On the right front corner of a tracked robot, an ultrasonic sensor must look straight down past the skirt to find the module's edge. Design its holder, 200 a year, for sun and rain. Datum: the skirt's outer face, which leans inward by 1.5 degrees toward its top, and the plane of the sensor's face, which is square to the skirt and meets it 35 mm above the glass. The sensor is an M18 barrel, 30 mm long, glued in, with its axis 48 mm out from the skirt; its lead leaves at the top and enters the skirt through a 12 mm hole, 40 mm up, in line with the axis. Two M3 screws come from inside the 2.5 mm skirt, 16.5 mm either side of that line and 42 mm up. Behind the pod is a track wheel, the belt's idler, 55.5 mm across, its axle 36 mm to the rear and 3 mm below the datum; without the belt's pull, the axle can stand 2 mm further ahead. With the pod in place, the wheel must slide outboard until its outer face is 37.5 mm from the skirt, then drop. The belt, 64 mm across where it rounds the wheel, follows: it is lowered by 8 mm, slides out to 33.5 mm from the skirt, and drops.

Reaching 48 mm out from a thin skirt calls for a deep body, and 200 a year is too few for a mould, so I print it in ASA. It is 36 mm wide, 61 mm deep and 61.5 mm high at the skirt, with a round nose and a top that falls 13 degrees outward, 11.5 once it is on the leaning skirt, to shed rain.

The sensor's bore is 18.3 mm, open below. Above it a cone ends the bore, and the lead way to the skirt has a pointed roof. Printed standing, neither needs support. The bore is parallel to the back, so the sensor leans with the skirt and looks 1.5 degrees outward: 1 mm at the glass, little beside its 18 mm face.

Ears widen the back to 46 mm for the two screws. Slots behind them take plain M3 nuts, and the slots' floors keep these from turning.

The wheel's way out shapes the lower rear corner. It is cut away 39 mm deep, from 5.5 mm behind the sensor's line, under a roof that rises at about 47 degrees. That roof clears the wheel by about 2 mm, or by 0.7 mm with the axle furthest ahead, and also prints without support. The lowered belt passes the cut's lower edge by 0.4 mm, and bends if it touches.

The part in CadQuery (millimetres):

```python
"""Right pod."""

import math
import cadquery as cq

CLEAR = {3: 3.4, 4: 4.5, 5: 5.5, 8: 8.2}  # clearance holes
POD_W = 36
POD_LONG = 61
POD_H = 61.5
POD_R = 16
POD_FALL = 13
POD_EAR, POD_EAR_T, POD_EAR_Z, POD_NECK, POD_SLOT = 46, 7, 34, 24, 6
POD_SCREW, POD_SCREW_Z = 16.5, 42
POD_LEAD_Z = 40
POD_LEAD_WAY = 8
POD_RELIEF = (39, 5.5, 8)  # depth, edge and eaves of the room in which idler and belt come off
SONAR_D, SONAR_LONG, SONAR_AT = 18, 30, 48  # M18 ultrasonic sensor
SIDES = (1, -1)  # left, right


def tan(degrees):
    return math.tan(math.radians(degrees))


def make_left_pod():
    """Stands on z = 0 with its back on x = 0."""
    way, (deep, edge, eaves) = POD_LEAD_WAY / 2, POD_RELIEF
    pod = (
        cq.Workplane("XY")
        .box(POD_LONG, POD_W, POD_H + 1, centered=(False, True, False))
        .edges("|Z and >X")
        .fillet(POD_R)
    )

    # ears
    half = [(POD_W / 2, POD_EAR_Z - 6), (POD_EAR / 2, POD_EAR_Z), (POD_EAR / 2, POD_H + 1)]
    ears = (
        cq.Workplane("YZ")
        .polyline(half + [(-y, z) for y, z in half[::-1]])
        .close()
        .extrude(POD_EAR_T)
    )
    pod = pod.union(ears)

    # slots, whose floors keep the nuts from turning
    slots = (
        cq.Workplane("XY", origin=(0, 0, POD_SCREW_Z - 2.9))
        .pushPoints([(POD_EAR_T + POD_SLOT / 2, s * (POD_NECK + POD_W) / 2) for s in SIDES])
        .rect(POD_SLOT, POD_W)
        .extrude(POD_H)
    )
    pod = pod.cut(slots)

    above = (
        cq.Workplane(cq.Plane((0, 0, POD_H), (0, 1, 0), (tan(POD_FALL), 0, 1)))
        .rect(3 * POD_LONG, 3 * POD_LONG)
        .extrude(POD_LONG)
    )
    pod = pod.cut(above)

    screws = (
        cq.Workplane("YZ")
        .pushPoints([(s * POD_SCREW, POD_SCREW_Z) for s in SIDES])
        .circle(CLEAR[3] / 2)
        .extrude(POD_EAR_T)
    )
    pod = pod.cut(screws)

    # lead way
    lead_way = (
        cq.Workplane("YZ", origin=(0, 0, POD_LEAD_Z))
        .polyline([(-way, -7), (way, -7), (way, 3.5), (0, 4 + way), (-way, 3.5)])
        .close()
        .extrude(SONAR_AT)
    )
    pod = pod.cut(lead_way)

    # room for the idler
    room = (
        cq.Workplane("YZ")
        .polyline([(edge, 0), (POD_W / 2, 0), (POD_W / 2, eaves + POD_W / 2 - edge + 1), (edge, eaves)])
        .close()
        .extrude(deep)
    )
    pod = pod.cut(room)

    bore_r, bore_h = SONAR_D / 2 + 0.15, SONAR_LONG + 8
    sonar = (
        cq.Workplane("XZ", origin=(SONAR_AT, 0, 0))
        .polyline([(0, 0), (bore_r, 0), (bore_r, bore_h), (1, bore_h + SONAR_D / 2), (0, bore_h + SONAR_D / 2)])
        .close()
        .revolve(360, (0, 0), (0, 1))
    )
    return pod.cut(sonar)


result = make_left_pod().mirror("XZ")
```
